The front underside of our floor robot is full of open mould cores. Close them against dust, and help the nose over 8 mm door bars.

Datum: robot centre on the floor, x forward, in mm. The underside is flat at z 12, out to radius 158. Screw pilots for countersunk 2.9 × 9.5 screws: (16, ±60), (112, ±37), (84, ±117). Keep clear: wheel wells, x below 72 beyond y ±95; battery door, 60 × 130 about (71, 0); caster well, 43 diameter at (125, 0), its wheel 12 in radius; side brushes at (114, ±88), 44 diameter above z 10, with bristles that slope down and sweep 108 at the floor; drop sensors, 7 × 16 at (153, 0) and, turned by 59°, at (79, ±131); screw holes, 7.1 at (92, ±107); roller guard, x below 2, and its finger latches with the tongues that carry them, x up to 10.5, y ±16 to ±31. A gate stub at (21, 0) may stand almost 0.8 proud. The nose carries 6 N, doubled on bars. 50,000 yearly.

A wide, thin plate with many openings and two runners is one injection moulding. ABS takes the knocks. It is 2 mm thick, so its underside stays 10 mm above the floor, and its front edge is bevelled.

The runners stand at y ±25, just outside the caster's well. From x 155 they slope down at 16° to z 5. An 8 mm bar slides under them and lifts the nose by 3 mm, so the small wheel has only 5 mm left to climb. They are 2 mm wide at the root and carry just 12 N together.

The openings leave 1 mm round the battery door and 1 mm round the side brushes, whose bristles then sweep under the plate. One wide opening gives fingers room at both latches. Six countersunk holes keep the screw heads flush. A pocket 8 mm wide and 0.8 mm deep clears the gate stub, so the plate lies flat.

The part in FreeCAD (millimetres):

```python
"""Bottom cover. Shuts the core holes in the front of the chassis against dust, and slides up onto sills."""

import math
import FreeCAD as App
import Part
from FreeCAD import Vector

THIN = 2
DRAFT = 0.5
LEAN = math.tan(math.radians(DRAFT))
GATE_RELIEF = 0.8  # depth of the pockets that clear a gate's vestige
SCREW_HOLE = 3.2
COUNTERSINK = 5.5
BASE_Z = 12  # underside of the chassis
BASE_R = 158
SHELL_POSTS = [(x, s * y) for x, y in ((92, 107), (-68, 128), (-108, 100)) for s in (1, -1)]
COVER_X, COVER_Y, COVER_TAPER, COVER_SCREWS = 4, 123, 6, [(x, s * y) for x, y in ((16, 60), (112, 37), (84, 117)) for s in (1, -1)]
SKID_X, SKID_Y, SKID_Z = (110, 127, 135, 155), 25, 5  # two runners lift the nose onto a sill before the caster meets it
TOWER_BORE = 6.6
SPRUE_AT, GATE_W = (21, 0), 8  # the chassis' gate, and the pocket for it in the bottom cover
WELL_X, WELL_Y = (-50, 29.5, 72), (95, 118.1, 142)  # rear, front of the wheel, front of the arm
CASTER_X = 125
CASTER_WELL_R = 21.5
BRUSH_AT = (114, 88)
BRUSH_HOLE_R = 23
LATCH_X = (2.5, 10.5)
LATCH_Y = (24, 31)
BATTERY_X = 71
DOOR = (60, 130)
SIDES = (1, -1)
FAR = 220  # beyond the body


def both(spots):
    """Each spot, and its twin on the right side."""
    return [(x, s * y) for s in SIDES for x, y in spots]


def plate(x0, x1, y0, y1, z0, z1, r=0):
    """A box between the given sides, with its upright edges rounded to r."""
    box = Part.makeBox(abs(x1 - x0), abs(y1 - y0), z1 - z0, Vector(min(x0, x1), min(y0, y1), z0))
    if r:
        box = box.makeFillet(r, [e for e in box.Edges if e.BoundBox.ZLength > (z1 - z0) / 2])
    return box


def centred(size, z0, z1, at=(0, 0), grow=0, r=0):
    return plate(at[0] - size[0] / 2 - grow, at[0] + size[0] / 2 + grow, at[1] - size[1] / 2 - grow, at[1] + size[1] / 2 + grow, z0, z1, r)


def prism(points, direction):
    """Extrudes the face within the points."""
    return Part.Face(Part.makePolygon(points + points[:1])).extrude(direction)


def holes(spots, z0, z1, d):
    return [Part.makeCylinder(d / 2, z1 - z0, Vector(x, y, z0)) for x, y in spots]


def countersinks(spots, z):
    """Seats for countersunk screws in a face at z that looks down."""
    return [Part.makeCone(COUNTERSINK / 2, 1, COUNTERSINK / 2 - 1, Vector(x, y, z)) for x, y in spots]


z = BASE_Z - THIN
profile = [(0, z), (BASE_R - COVER_TAPER, z), (BASE_R - 0.2, BASE_Z - 1), (BASE_R, BASE_Z), (0, BASE_Z)]
section = Part.Face(Part.makePolygon([Vector(-r, 0, h) for r, h in profile + profile[:1]]))
cover = section.revolve(Vector(0, 0, 0), Vector(0, 0, 1), 360)
cover = cover.common(plate(COVER_X, FAR, -COVER_Y, COVER_Y, z, BASE_Z))

for s in SIDES:
    cover = cover.cut(plate(-FAR, WELL_X[2] + 0.5, s * WELL_Y[0], s * FAR, z, BASE_Z, 4))
    ramp = prism(
        [Vector(x, s * SKID_Y - THIN, h) for x, h in zip(SKID_X, (z + 0.9, SKID_Z, SKID_Z, z + 0.9))],
        Vector(0, 2 * THIN, 0),
    )
    top, bottom = THIN / 2, THIN / 2 - (z + 1) * LEAN  # half widths of the drafted runner
    runner = prism(
        [Vector(0, s * SKID_Y + y, h) for y, h in ((-bottom, 0), (bottom, 0), (top, z + 1), (-top, z + 1))],
        Vector(FAR, 0, 0),
    )
    cover = cover.fuse(ramp.common(runner)).removeSplitter()

cuts = [
    centred((2 * LATCH_X[1] + 8, 2 * LATCH_Y[1] + 36), z, BASE_Z, r=4),  # for fingers on the guard's latches
    centred(DOOR, z, BASE_Z, (BATTERY_X, 0), 1, r=5),
]
cuts += holes([(CASTER_X, 0)], z, BASE_Z, 2 * CASTER_WELL_R + 0.4)
cuts += holes(both([BRUSH_AT]), z, BASE_Z, 2 * BRUSH_HOLE_R)
cuts.append(plate(BATTERY_X, FAR, -11, 11, z, BASE_Z))  # for the front drop sensor
cuts += holes(SHELL_POSTS[:2], z, BASE_Z, TOWER_BORE + 0.6)
cuts.append(Part.makeCone(GATE_W / 2, GATE_W / 2 + GATE_RELIEF * LEAN, GATE_RELIEF, Vector(*SPRUE_AT, BASE_Z - GATE_RELIEF)))
cuts += holes(COVER_SCREWS, z, BASE_Z, SCREW_HOLE)
cuts += countersinks(COVER_SCREWS, z)
for tool in cuts:
    cover = cover.cut(tool)

result = cover.removeSplitter()
Part.show(result)
```
